An emergency stop button needs a mount on the rear left corner of the rover's frame, where anyone can strike it from above.

The button fits a 22.3 mm hole and is held by a nut from below. Its contact block, 29 × 38 mm at most, hangs 47 mm under the mounting face. Take the button's axis as datum. One 20 mm frame tube runs fore and aft with its middle 35 mm to the left; another runs across, 35 mm behind. Their tops are level. M5 bolts can pass through the left tube, 10 mm behind and 45 mm ahead of the axis.

Design for a blow of 100 N. Hands and cables touch it, so no sharp edges on top. It lives outdoors in dust. Two a year.

At two a year, a cup with a foot of odd outline is a print: PA12 powder, left undyed, with no tooling and no supports. The usual black dye is the wrong colour here: behind the red head of an emergency stop belongs yellow (ISO 13850), so that it is found at once. The mount is primed and painted yellow before the button goes in, which also keeps the sun off the nylon. The button's hole is masked, so that it keeps its size.

The cup is 50 mm in diameter and 23 mm high, so the contact block hangs only 24 mm below the frame's top. Its wall is 2.5 mm and its roof 3, with the 22.3 mm hole for the button. It is open below for the nut and the contacts. The cup's top edge is rounded to 2 mm. The foot's upper edge is rounded to 0.5 mm, as hands and cables touch it too, and a square one would be sharp. A full 1 mm won't fit, as the foot stands out only 1 mm beside the cup.

The 3 mm foot spreads over both tubes and takes the two M5 bolts. Even if the left tube alone carried the blow, 100 N at 25 mm from its edge would bend a 95 mm wide strip with 2.5 N m. That is 18 MPa, under half of what the nylon bears.

The model, in FreeCAD:

```python
"""Stop pod."""

import math
import FreeCAD as App
import Part
from FreeCAD import Vector


def cos(angle):
    return math.cos(math.radians(angle))


def sin(angle):
    return math.sin(math.radians(angle))


def polar(length, angle, start=(0, 0)):
    return (start[0] + length * cos(angle), start[1] + length * sin(angle))


def offset(point, origin, angle=0):
    """A point as seen from origin, in axes that are turned by angle."""
    x, y = point[0] - origin[0], point[1] - origin[1]
    return (x * cos(angle) + y * sin(angle), y * cos(angle) - x * sin(angle))


def heading(start, end):
    return math.degrees(math.atan2(end[1] - start[1], end[0] - start[0]))


CLEAR = {3: 3.4, 4: 4.5, 5: 5.5, 6: 6.4, 8: 8.4}
FRAME_L = 760
FRAME_W = 550
TUBE = 20
RAIL_Y, END_X = (FRAME_W - TUBE) / 2, (FRAME_L - TUBE) / 2
POD_AT, POD_D, POD_H, POD_WALL, POD_FOOT = (-335, 230), 50, 23, 2.5, 3
POD_BOLTS = [(-345, RAIL_Y), (-290, RAIL_Y)]
STOP_HOLE = 22.3  # 22 mm control-station cut-out, masked when the pod is painted yellow


def wrap(*circles):
    """The outline drawn tight round circles (centre, radius), anticlockwise. A negative radius is a hollow corner, 0 a sharp one."""
    pairs = list(zip(circles, circles[1:] + circles[:1]))
    normals = [heading(a, b) - math.degrees(math.acos((r - s) / math.dist(a, b))) for (a, r), (b, s) in pairs]
    edges = []
    for ((a, r), (b, s)), before, after in zip(pairs, normals[-1:] + normals[:-1], normals):
        start = Vector(*polar(r, after, a), 0)
        if r:
            sweep = (after - before) % 360 if r > 0 else -((before - after) % 360)
            first = Vector(*polar(r, before, a), 0)
            middle = Vector(*polar(r, before + sweep / 2, a), 0)
            edges.append(Part.Arc(first, middle, start).toShape())
        edges.append(Part.LineSegment(start, Vector(*polar(s, after, b), 0)).toShape())
    return Part.Face(Part.Wire(edges))


def holes(shape, points, diameter):
    for x, y in points:
        shape = shape.cut(Part.makeCylinder(diameter / 2, POD_H + 2, Vector(x, y, -1)))
    return shape


def rod(diameter, z0, z1):
    return Part.makeCylinder(diameter / 2, z1 - z0, Vector(0, 0, z0))


def fillet_top(shape, z, radius):
    return shape.makeFillet(radius, [e for e in shape.Edges if abs(e.CenterOfMass.z - z) < 0.01])


corner = offset((-END_X, RAIL_Y), POD_AT)
bolts = [offset(bolt, POD_AT) for bolt in POD_BOLTS]

foot = wrap((corner, 10), ((corner[0], -25), 10), ((0, 0), POD_D / 2 + 1), (bolts[1], 10)).extrude(Vector(0, 0, POD_FOOT))
foot = fillet_top(foot, POD_FOOT, 0.5)  # the foot stands out only 1 mm beside the cup
cup = fillet_top(rod(POD_D, 0, POD_H), POD_H, 2)
pod = foot.fuse(cup).removeSplitter()
pod = pod.cut(rod(POD_D - 2 * POD_WALL, 0, POD_H - POD_FOOT))
pod = holes(pod, [(0, 0)], STOP_HOLE)
pod = holes(pod, bolts, CLEAR[5])

result = pod
Part.show(result)
```
